This part closes the lower rim of a robot's front body shell and leads pushes on the shell into the frame.

Datum: the floor point midway between the drive wheels; x runs backward, y to the right. The part lies 297 mm up, glued to a light band that is itself glued into the shell and reaches 27 mm inward from the outer face of the 3 mm shell. The shell's inner face is at x = -292 in the middle and y = ±251 at the sides, with 99 mm corners. The half shell ends at x = -0.8. A mast takes the space behind x = -152 where y exceeds 112. Below the part, 3 mm walls end 1 mm under it and keep hands out of the space round the frame. Their outer faces run from x = -216, y = ±40 to x = -156, y = 238 on the right, and to x = -160, y = -197 and on along y = -197 on the left. Between their front ends stands a laser scanner, 76 mm across, with its top 3 mm under the part.

The frame's walls stand at x = -167.5 and y = ±150. A hand may push the shell with 250 N. Fans need at least 90 cm² of air through the part, but no finger may pass. A lamp lead comes up at x = -105, y = -231. Indoors; 200 a year.

Everything here happens in one plane, so I have the part routed from 3 mm ABS sheet with a 4 mm cutter; slots cost only cutting time. A laser would melt the edges and give off hydrogen cyanide.

The outline stays 1 mm inside the shell. A 130 mm wide tongue ends 1 mm short of the frame's front wall, and narrower ones end 1 mm short of the side walls. A push closes that gap and then goes into the frame. Between its slots the front tongue is 94 mm wide, and spans about 100 mm from band to frame. As long as friction holds its tip on the wall, it buckles at about π² × 2,200 × 211 / 100² = 460 N, against 250 N; that is to be tested.

Air passes through 30 slots, 6 mm wide and 40 to 70 mm long, at 10 mm pitch: about 103 cm² in all. They start inboard of the light band, which would otherwise cover them. A 12 mm hole passes the lamp lead, and the right end stops at the mast's space.

CAD program (CadQuery, mm):

```python
"""Front slot roof."""

import math
import cadquery as cq

BOTH = (-1, 1)
WALL = 3
SEAM = 1.6
END_CROWN = 2200  # radius of the front and rear walls in plan
SPLIT_SIDE = (5000, 1.3)
BODY_ROWS = [(297, 295, 315, 254, 102, 78), (470, 274, 294, 242, 95, 70), (645, 250, 270, 224, 86, 64)]
BAND_Z = 281.9
BAND_T = 15
STRIP_LEAD = (105, -231)
SLOT_LEDGE = 7
SLOT_SIDE = -197
AIR_SLOT, AIR_PITCH = 6, 10
SHEET = 2.5  # thickness of the frame's front wall
FRAME_FRONT = -165
FRAME_HALF = 150


def plan(front, rear, half, r_front, r_rear, inset=0, side=SPLIT_SIDE):
    """The body in plan: four crowned walls and four round corners."""
    crown, draft = side[0], math.radians(side[1])

    def quarter(reach, r):
        a = cq.Vector(reach - END_CROWN, 0)
        b = cq.Vector(-crown * math.sin(draft), half - crown * math.cos(draft))
        ra, rb, d = END_CROWN - r, crown - r, (b - a).Length
        along, u = (ra * ra - rb * rb + d * d) / (2 * d), (b - a).normalized()
        c = a + u * along + cq.Vector(-u.y, u.x) * math.sqrt(ra * ra - along * along)
        corner = [c + way.normalized() * (r - inset) for way in (c - a, cq.Vector(1, 1), c - b)]
        return [*corner, b + ((corner[2] + cq.Vector(0, half)) * 0.5 - b).normalized() * (crown - inset)]

    right = [*[(p.x, p.y) for p in quarter(rear, r_rear)], (0, half - inset), *[(-p.x, p.y) for p in quarter(front, r_front)[::-1]]]
    ring = [*right, (inset - front, 0), *[(x, -y) for x, y in right[::-1]], (rear - inset, 0), right[0]]
    return ring


z = BAND_Z + BAND_T
front, y, left = FRAME_FRONT - SHEET - 1, FRAME_HALF + 1, SLOT_SIDE + SLOT_LEDGE
inlets = [(-258 + 5 * max(k - 10, 0), -218 + 3 * k, s * (50 + k * AIR_PITCH)) for s in BOTH for k in range(15)]

ring = plan(*BODY_ROWS[0][1:], WALL + 1)
roof = cq.Workplane("XY", origin=(0, 0, z)).moveTo(*ring[0])
for k in range(1, len(ring), 2):
    roof = roof.threePointArc(ring[k], ring[k + 1])
roof = roof.close().extrude(WALL)

opening = (
    cq.Workplane("XY", origin=(0, 0, z))
    .polyline([(-152, 300), (-152, y), (-176, y), (-202, 65), (front, 65), (front, -65), (-202, -65),
               (-172, -y), (-125, -y), (-125, left), (0, left), (0, 300)])
    .close()
    .extrude(WALL)
)
opening = opening.edges("|Z").filter(lambda e: e.Center().x < -150).fillet(4)
opening = opening.edges("|Z").filter(lambda e: abs(e.Center().x + 125) < 0.1).fillet(8)
roof = roof.cut(opening)

for x0, x1, at in inlets:
    slot = (
        cq.Workplane("XY", origin=((x0 + x1) / 2, at, z))
        .rect(x1 - x0, AIR_SLOT)
        .extrude(WALL)
        .edges("|Z")
        .fillet(2)
    )
    roof = roof.cut(slot)

lead_hole = cq.Workplane("XY", origin=(-STRIP_LEAD[0], STRIP_LEAD[1], z)).circle(12 / 2).extrude(WALL)
other_half = cq.Workplane("XY", origin=(-SEAM / 2, 0, z - 1)).box(400, 600, WALL + 2, centered=(False, True, False))
roof = roof.cut(lead_hole).cut(other_half)

result = roof
```
